This is the lower rear cover of a cleaning robot, 300 a year. Heights are above the floor, "ahead" is measured from the rear panel's outer face, and sides are from the centre line.

- It wraps outside the rear panel, which is 384 mm wide with 62 mm corner radii and ends 280 mm up. The two may be bonded.
- It meets side skirts that end 121.5 mm ahead. They stand 6 mm outside the panels and run from 228 to 368 mm up. Their bevelled top edge falls rearward by 15°.
- One M4 screw a side holds it to the frame, 99 mm ahead and 298 mm up. Its head must lie below the surface.
- Sensors look out 298 mm up: 17 mm shanks at 110 mm each side, and 10 mm shanks at 86 mm each side and 36 mm left.
- A swivelling rope block needs 20 mm each side of the centre, up to 254 mm.
- It will be bumped and splashed. Large tools are not affordable.

The cover bends only round two upright corners, so no mould is needed. I cut it flat from 6 mm ABS, which fills the step to the side skirts, and bend it hot over a form to an outer radius of 68 mm. ABS bonds to the panel and takes knocks and water.

It starts 1 mm behind the side skirts. The top edge carries on their 15° fall, to about 333 mm at the tail, with a 4.5 mm bevel. It laps the panel by at least 50 mm for the bond. The lower edge is at 228 mm, and the seam's foot is rounded to 4 mm.

Each screw sits in a routed slot 20 × 13 mm and 4 mm deep, which leaves 2 mm under the head. Sensor holes are 0.3 mm over their shanks. A notch 52 mm wide, up to 258 mm, clears the rope block by 6 mm a side and 4 mm above.

The part in CadQuery (millimetres):

```python
"""Tail skirt. x runs rearward, and the rear panel's outer face is at x = 726; the left side is -y, and z is the height above the floor."""

import cadquery as cq

SIDES = (-1, 1)  # left, right
CLEAR = {3: 3.4, 4: 4.5, 5: 5.5, 6: 6.6, 8: 9, 10: 11}  # ISO 273 medium
WALL = 6  # ABS panels and skirts
TAIL_X, HALF_WIDTH, CORNER_R = 732, 198, 68  # over the skirts
PANEL_Y = HALF_WIDTH - WALL
SEAM = 1
REAR_SEAM_X = 605
ARCH_Z = 228
BELT_LINE, BEVEL = [(530, 389), (740, 331)], 4.5  # the skirts' top edge
POCKET = (20, 13, 4)  # length, width and depth of the recess round each panel screw
SEAM_FOOT_R = 4
TAIL_SKIRT_SCREW = (627, 298)
SONAR_D = 17
EYE_D = 12
TAIL_SENSOR_Z = 298
TAIL_SONAR_Y = 110
CLIFF_Y = 86
BEACON_Y = -36
REAR_FLOOR_Z = 256


def belt_z(x):
    """The height of the skirts' top edge at x, behind its peak."""
    peak, tail = BELT_LINE
    return peak[1] + (x - peak[0]) * (tail[1] - peak[1]) / (tail[0] - peak[0])


front_x = REAR_SEAM_X + SEAM / 2

# the outside, with its bevelled top edge and the rounded corners at the foot of the seam
skirt = (
    cq.Workplane("XZ")
    .polyline([(front_x, ARCH_Z), (TAIL_X, ARCH_Z), (TAIL_X, belt_z(TAIL_X)), (front_x, belt_z(front_x))])
    .close()
    .extrude(HALF_WIDTH, both=True)
    .edges("|Z and >X")
    .fillet(CORNER_R)
    .faces(">Z")
    .edges("not <X")
    .chamfer(BEVEL)
    .edges("<X and <Z")
    .fillet(SEAM_FOOT_R)
)

# the space inside the skirt
inside = (
    cq.Workplane("XY", origin=(REAR_SEAM_X, 0, 0))
    .box(TAIL_X - WALL - REAR_SEAM_X, 2 * PANEL_Y, BELT_LINE[0][1], centered=(False, True, False))
    .edges("|Z and >X")
    .fillet(CORNER_R - WALL)
)
skirt = skirt.cut(inside)

# sunk screw seats in the side faces
screw_x, screw_z = TAIL_SKIRT_SCREW
for side in SIDES:
    seat = cq.Workplane("XZ", origin=(screw_x, side * HALF_WIDTH, screw_z))
    skirt = skirt.cut(seat.slot2D(*POCKET[:2]).extrude(POCKET[2], both=True))
    skirt = skirt.cut(seat.circle(CLEAR[4] / 2).extrude(2 * WALL, both=True))

# for the rope's lead block and the sensors
rope_opening = (
    cq.Workplane("YZ", origin=(TAIL_X, 0, 0))
    .rect(2 * 26, 2 * (REAR_FLOOR_Z + 2))
    .extrude(2 * WALL, both=True)
    .edges("|X")
    .fillet(5)
)
sensors = cq.Workplane("YZ", origin=(TAIL_X, 0, TAIL_SENSOR_Z))
result = (
    skirt.cut(rope_opening)
    .copyWorkplane(sensors)
    .pushPoints([(-TAIL_SONAR_Y, 0), (TAIL_SONAR_Y, 0)])
    .hole(SONAR_D + 0.3, 2 * WALL)
    .copyWorkplane(sensors)
    .pushPoints([(-CLIFF_Y, 0), (CLIFF_Y, 0), (BEACON_Y, 0)])
    .hole(EYE_D - 1.7, 2 * WALL)
)
```
